Each compartment door of a delivery robot hangs on one arm, which turns with an upright 8 mm shaft and opens by 100°. Measure from the shaft's axis at the door's mid-height, door shut. The door's mounting face lies 52.5 mm ahead, with M4 threads 47 and 122 mm inboard, 26 mm above and below. The shaft has 3 mm cross holes 20 mm above and below, pointing 53° rearward from straight outboard. The cabinet's pillar ends in an edge 11 to 14 mm outboard and 18 mm ahead, and the open arm must reach round it. The bay's lining begins 32 mm inboard. Someone may push with 100 N on the open door's free edge, 221 mm from the axis: 22 N m. Indoors; 4,000 a year.

The arm has the same section over its whole height, so I extrude it in 6063-T6, saw off 72 mm lengths and drill them. A bent steel strip would need a separate hub.

From the hub the section runs inboard, turns forward just outside the lining, and turns again into a flat foot for the four screws. The first inside corner has a 14 mm radius. With the door wide open the pillar's edge lies in that hollow, about 2 mm clear.

The wall is 4.5 mm. Over 72 mm of height, 22 N m gives 22,100 / (72 × 4.5² / 6) = 91 MPa, roughly half of what this alloy yields at.

The hub is 17 mm round with an 8.2 mm bore, and two 3 mm cross holes take spring pins through the shaft. The foot's holes are 4.5 mm.

The model, in build123d:

```python
"""Hinge arm. The shaft's axis stands at HINGE, not at the origin; z = 0 is the door's mid-height, +x points outboard and -y ahead."""

from math import atan2, cos, radians, sin, tan
from build123d import *

SIDES = (1, -1)
CLEAR = {3: 3.4, 4: 4.5, 6: 6.6}
ARM_BOSS_X = (100, 175)
ARM_BOSS_Z = 26
ARM_BOSSES = [(x, s * ARM_BOSS_Z) for s in SIDES for x in ARM_BOSS_X]
HINGE = (222, -172)
LEVER_ANGLE = 143
SHAFT_D = 8
ARM_H, ARM_T, ARM_HUB_R, ARM_FOOT_Y, ARM_KNEE_X, ARM_TOE_X = 72, 4.5, 8.5, -224.5, 192, 90
ARM_PIN_D = 3
ARM_PIN_Z = 20
UP = (0, 0, 1)


def level(z):
    return Plane.XY.offset(z)


def front_plane(y):
    return Plane.XZ.offset(-y)


def slope(angle):
    return tan(radians(angle))


def outline(corners, inset=0):
    """The face inside rounded corners, with every side moved in by inset."""
    points, runs = [Vector(u, v) for u, v, _ in corners], []
    for k, point in enumerate(points):
        come, go = (point - points[k - 1]).normalized(), (points[(k + 1) % len(points)] - point).normalized()
        turn = atan2(come.cross(go).Z, come.dot(go))
        point = point + Vector(UP).cross(come + go) * (inset / (1 + come.dot(go)))
        r = corners[k][2] and max(corners[k][2] - (inset if turn > 0 else -inset), 0.5)
        leg = r * abs(tan(turn / 2))
        runs.append((point - come * leg, point + (go - come).normalized() * r * (1 / cos(turn / 2) - 1), point + go * leg, r))
    edges = []
    for k, (start, middle, end, r) in enumerate(runs):
        if (start - runs[k - 1][2]).length > 1e-5:
            edges.append(Edge.make_line(runs[k - 1][2], start))
        if r:
            edges.append(Edge.make_three_point_arc(start, middle, end))
    return Face(Wire(edges))


def pad(corners, plane, depth, draft=0, inset=0):
    """An outline extruded from a plane; with draft it narrows on its way."""
    with BuildPart() as part:
        if draft:
            loft([plane * outline(corners, inset), plane.offset(depth) * outline(corners, inset + abs(depth) * slope(draft))], ruled=True)
        else:
            extrude(plane * outline(corners, inset), depth, dir=plane.z_dir)
    return part.part


def pins(plane, places, d, depth, draft=0):
    """Round bosses or holes from a plane; with draft they widen on their way."""
    way, far = plane.z_dir * (1 if depth > 0 else -1), d / 2 + abs(depth) * slope(draft)
    seats = [Plane(plane.from_local_coords(place), z_dir=way) for place in places]
    return [Solid.make_cone(d / 2, far, abs(depth), seat) if draft else Solid.make_cylinder(d / 2, abs(depth), seat) for seat in seats]


def drill(plane, places, d, depth):
    add(pins(plane, places, d, depth), mode=Mode.SUBTRACT)


def folded(path, t, plane, width):
    """Sheet of thickness t to the left of a path, bent to an inside radius of t, or to a corner's own third size."""
    points = [Vector(*p[:2]) for p in path]
    ways = [(b - a).normalized() for a, b in zip(points, points[1:])]
    near, far = [], []
    for corner, point, come, go in zip(path, points, [ways[0], *ways], [*ways, ways[-1]]):
        turn, r = come.cross(go).Z, corner[2] if len(corner) > 2 else t
        other = point + Vector(UP).cross(come + go) * (t / (1 + come.dot(go)))
        radii = (0, 0) if abs(turn) < 1e-6 else (r + t, r) if turn > 0 else (r, r + t)
        near.append((point.X, point.Y, radii[0]))
        far.append((other.X, other.Y, radii[1]))
    return pad(near + far[::-1], plane, width)


def polar(centre, r, angle):
    return centre[0] + r * cos(radians(angle)), centre[1] + r * sin(radians(angle))


ARM_PIN_WAY = (*polar((0, 0), 1, LEVER_ANGLE - 90), 0)


def arm_section():
    x, y = HINGE
    path = [(x, y + ARM_T / 2), (ARM_KNEE_X, y + ARM_T / 2, 14), (ARM_KNEE_X, ARM_FOOT_Y + ARM_T, 4), (ARM_TOE_X, ARM_FOOT_Y + ARM_T)]
    with BuildSketch() as section:
        add(folded(path, ARM_T, level(-1), 1).faces().sort_by(Axis.Z)[-1])
        with Locations(HINGE):
            Circle(ARM_HUB_R)
        fillet([corner for corner in section.vertices() if x - ARM_HUB_R < corner.X < x], 3)
        with Locations(HINGE):
            Circle(SHAFT_D / 2 + 0.1, mode=Mode.SUBTRACT)
    return section.face()


with BuildPart() as part:
    extrude(arm_section(), ARM_H / 2, both=True)
    drill(front_plane(ARM_FOOT_Y), ARM_BOSSES, CLEAR[4], -ARM_T)
    for s in SIDES:
        drill(Plane((*HINGE, s * ARM_PIN_Z), z_dir=ARM_PIN_WAY).offset(-ARM_HUB_R - 1), [(0, 0)], ARM_PIN_D, 2 * ARM_HUB_R + 2)

result = part.part
```
